We need the post by which a crew carries our bench instrument. Four sit near the lower corners, each between the side frame and the outer covers.

Heights are from the seam where the upper and lower cover meet. The frame's outer face lies 72.5 mm inside the covers' outer face, and the covers are 1.5 mm thick. The post also holds both covers: their M4 screw holes are 7.5 mm above and below the seam. A carrying bar with an M12 end comes through a 17 mm hole in the lower cover, 22 mm below the seam. From 46 mm below the seam, the cover curves inward. The frame is 9.5 mm aluminium plate and you may drill it where you like.

The instrument weighs up to 180 kg. Assume that two posts take it all: 900 N upward on each, 60 mm outside the cover. Indoor use, occasional salt splashes. 400 a year.

The bar pries the post off the frame: 900 N x 132.5 mm = 119 N·m at the frame's face. Lifting presses the post's top edge against the frame and pulls at its bottom, so the section has to be tall and a screw has to sit low.

I saw it from 25 x 50 mm 6061-T6 bar, 70.95 mm long, and drill and tap it in a jig. It reaches from 15 mm above the seam to 35 below, clear of the cover's curve. Three M5 threads face the frame, 7.5 mm above the seam and 7.5 and 26 mm below it. Pivoting on the top edge, the lowest screw takes 119,000 x 41 / (41² + 22.5² + 7.5²) = 2.2 kN, about 150 MPa in an M5.

The outer end has two M4 threads for the covers and the M12 socket, threaded 26 mm deep, over twice its diameter. Some 20 mm of solid metal remains between it and the M5 holes. Tumbling takes off the burrs, and anodising keeps salt off.

The part in build123d (millimetres):

```python
"""Lifting post. A lower cover post with the M12 socket for a carrying bar."""

from functools import cache
from build123d import *

PX = (1, 0, 0)
NX = (-1, 0, 0)
ADD = Mode.ADD
CUT = Mode.SUBTRACT
T_COVER = 1.52
T_FRAME = 9.53
LOW_SEAM_Z = 106
SEAM_SCREW = 7.5


def about(middle, half):
    return (middle - half, middle + half)


FRAME_IN = 82
FRAME_OUT = FRAME_IN - T_FRAME
POST_H = 30
POST_L = FRAME_OUT - T_COVER
LIFT_W = 25
LIFT_Z0 = 71
LIFT_SCREW_Z = 80
LIFT_SOCKET_Z = 84


def facing(point, way):
    return Location(Plane(origin=point, z_dir=way))


PITCH = {3: 0.5, 4: 0.7, 5: 0.8, 6: 1, 8: 1.25, 12: 1.75}


def side(x):
    """Sketch in y, z; extrudes to the right."""
    return Plane.YZ.offset(x)


def span(u, v, r=0, mode=ADD):
    """A rectangle between two pairs of coordinates."""
    with Locations((sum(u) / 2, sum(v) / 2)):
        if r:
            RectangleRounded(abs(u[1] - u[0]), abs(v[1] - v[0]), r, mode=mode)
        else:
            Rectangle(abs(u[1] - u[0]), abs(v[1] - v[0]), mode=mode)


def turned(*profile):
    """A solid of revolution about z from (radius, z) points."""
    with BuildPart(mode=Mode.PRIVATE) as body:
        with BuildSketch(Plane.XZ):
            with BuildLine():
                Polyline(*profile, close=True)
            make_face()
        revolve(axis=Axis.Z)
    return body.part


@cache
def tap_shape(d, depth):
    """A blind tapped hole: thread to depth, the core three pitches further, the drill's point."""
    core, floor = (d - PITCH[d]) / 2, depth + 3 * PITCH[d]
    return turned((0, 0), (d / 2, 0), (d / 2, -depth), (core, -depth), (core, -floor), (0, -floor - 0.6 * core))


def tapped(places, d, depth):
    with Locations(*places):
        add(tap_shape(d, depth), mode=CUT)


def post_ends():
    """Two M4 in the outer end, one for each cover, and two M5 for the frame in the inner."""
    tapped([facing((0, 0, z), NX) for z in about(0, SEAM_SCREW)], 4, 12)
    tapped([facing((POST_L, 0, z), PX) for z in about(0, SEAM_SCREW)], 5, 13)


with BuildPart() as part:
    with BuildSketch(side(0)):
        span(about(0, LIFT_W / 2), (LIFT_Z0 - LOW_SEAM_Z, POST_H / 2))
    extrude(amount=POST_L)
    post_ends()
    tapped([facing((POST_L, 0, LIFT_SCREW_Z - LOW_SEAM_Z), PX)], 5, 13)
    tapped([facing((0, 0, LIFT_SOCKET_Z - LOW_SEAM_Z), NX)], 12, 26)

result = part.part
```
